Two of these arms carry the lid of a pool robot and let it swing back 92 degrees. With the lid shut, and seen from the 4 mm pivot pin, the lid's seat lies 46 mm up and faces down, with 2.85 mm pilot holes 56 and 67 mm ahead; the fork round the pin is 20.8 mm wide inside and also holds a 0.5 mm wave washer on each side. A fixed stop edge, 6.6 mm behind and 15.8 mm above the pin, must halt the arm at 92 degrees. A 10 N push on the open lid's far edge, with the lid's weight, puts 2.2 N m on each arm. Pool water and sun; 40,000 a year.

Acetal runs on a steel pin without grease and doesn't swell in water, and a moulding gives the cranked shape at once. The arm is 19.6 mm wide, which leaves 0.2 mm beside the washers.

Its lower leg runs level, with its back 6 mm above the pin. At 92 degrees that face meets the stop edge about 16 mm out. Then the arm climbs to the seat.

I make it a channel and not a solid bar, to keep the walls even: a 3 mm back, flanges of 2 to 3 mm, and three cross ribs in the crank. It is about 11 mm deep in the crank and 8 at the seat. There 2.2 N m gives about 31 MPa, roughly half of acetal's yield. One screw at 67 mm holds the lid, and a 2.65 mm peg in the hole at 56 mm keeps the arm from turning on it.

The model, in build123d:

```python
"""Hinge arm. A cranked channel about its pivot, as it lies with the lid shut."""

import math
from build123d import *

BIG, SMALL = 4.2, 3.5
PILOT = {BIG: 3.3, SMALL: 2.8}
CLEAR = {BIG: 4.8, SMALL: 4.2}
DRAFT = math.tan(math.radians(0.8))
ARM_WIDTH = 19.6
PIN_D = 4
ARM_SEAT = 46
ARM_SCREW = -67
ARM_PEG = -56
X, Y, Z = Vector(1, 0, 0), Vector(0, 1, 0), Vector(0, 0, 1)
FRONT_VIEW = Plane(origin=(0, 0, 0), x_dir=X, z_dir=-Y)
SUB = Mode.SUBTRACT


def rod(at, way, length, d, end_d=None):
    """A cylinder, or a cone that ends at end_d."""
    plane = Plane(origin=at, z_dir=way)
    return Solid.make_cylinder(d / 2, length, plane) if end_d in (None, d) else Solid.make_cone(d / 2, end_d / 2, length, plane)


def box_plan(x0, x1, y0, y1, r=0):
    return [(x0, y0, r), (x1, y0, r), (x1, y1, r), (x0, y1, r)]


def both(half):
    """The whole outline from its right half."""
    return [*half, *[(-p[0], *p[1:]) for p in reversed(half) if p[0]]]


def outline(corners, inset=0, z=0):
    """A closed outline through corners (u, v, radius), drawn in by inset."""
    spots = [Vector(c[0], c[1], z) for c in corners]
    hand = math.copysign(1, sum(a.cross(b).Z for a, b in zip(spots, spots[1:] + spots[:1])))
    turns = []
    for k, corner in enumerate(corners):
        a, b = (spots[k] - spots[k - 1]).normalized(), (spots[(k + 1) % len(spots)] - spots[k]).normalized()
        bend = math.atan2(a.cross(b).Z, a.dot(b))
        tip = spots[k] + Z.cross(a + b) * (hand * inset / (1 + a.dot(b)))
        if len(corner) > 2 and corner[2] and abs(bend) > 1e-6:
            r = max(corner[2] - inset * math.copysign(1, hand * bend), 0.3)
            run = r * math.tan(abs(bend) / 2)
            turns.append((tip - a * run, tip + (b - a).normalized() * (r / math.cos(bend / 2) - r), tip + b * run))
        else:
            turns.append((tip,))
    edges = []
    for turn, following in zip(turns, turns[1:] + turns[:1]):
        edges += [Edge.make_three_point_arc(*turn)] if len(turn) > 1 else []
        edges.append(Edge.make_line(turn[-1], following[0]))
    return Wire(edges)


def prism(corners, z0, z1, inset=0, end_inset=None, plane=Plane.XY):
    """An outline extruded from z0 to z1 on a plane, drafted if the two insets differ."""
    if end_inset is None:
        return Solid.extrude(plane * Face(outline(corners, inset, z0)), plane.z_dir * (z1 - z0))
    return Solid.make_loft([plane * outline(corners, inset, z0), plane * outline(corners, end_inset, z1)], ruled=True)


def rib(corners, tip, root, plane=Plane.XY):
    """A drafted rib that has its outline at the tip and grows toward the root."""
    return prism(corners, tip, root, 0, -DRAFT * abs(root - tip), plane)


ARM_BACK = [(0, 6), (-19, 6, 10), (-28, 14, 14), (-39, 39, 14), (-49, ARM_SEAT, 8), (-76, ARM_SEAT)]
ARM_WEB = [(-80, ARM_SEAT - 3), (-50, ARM_SEAT - 3, 5), (-41.4, 37, 11), (-30.4, 12, 17), (-20, 3, 13), (-6, 3)]
ARM_EDGE = [(-76, 39), (-56, 38, 10), (-47, 30, 10), (-36, 5, 16), (-23, -5, 16), (0, -5.8)]

half = ARM_WIDTH / 2
with BuildPart() as arm:
    add(prism(ARM_BACK + ARM_EDGE, -half, half, plane=Plane.YZ))
    add(prism([*ARM_WEB, (-6.3, -20), (-80, -20)], -half, half, plane=Plane.YZ) & prism(both([(half - 2.1, -10), (half - 2.7, ARM_SEAT)]), -10, 90, plane=FRONT_VIEW), mode=SUB)
    # Ribs cross the channel.
    add([rib(box_plan(1 - half, half - 1, y - 0.7, y + 0.7), foot, root) for y, foot, root in ((-47, 35, 41.5), (-40, 24, 36), (-34, 12, 22.5))])
    add(rod((-half, 0, 0), X, ARM_WIDTH, 11.9))
    add(rod((0, ARM_PEG, ARM_SEAT), Z, 3, PILOT[SMALL] - 0.15))
    add([rod((-half, 0, 0), X, ARM_WIDTH, PIN_D + 0.1), rod((0, ARM_SCREW, ARM_SEAT - 4), Z, 5, CLEAR[SMALL])], mode=SUB)

result = arm.part
```
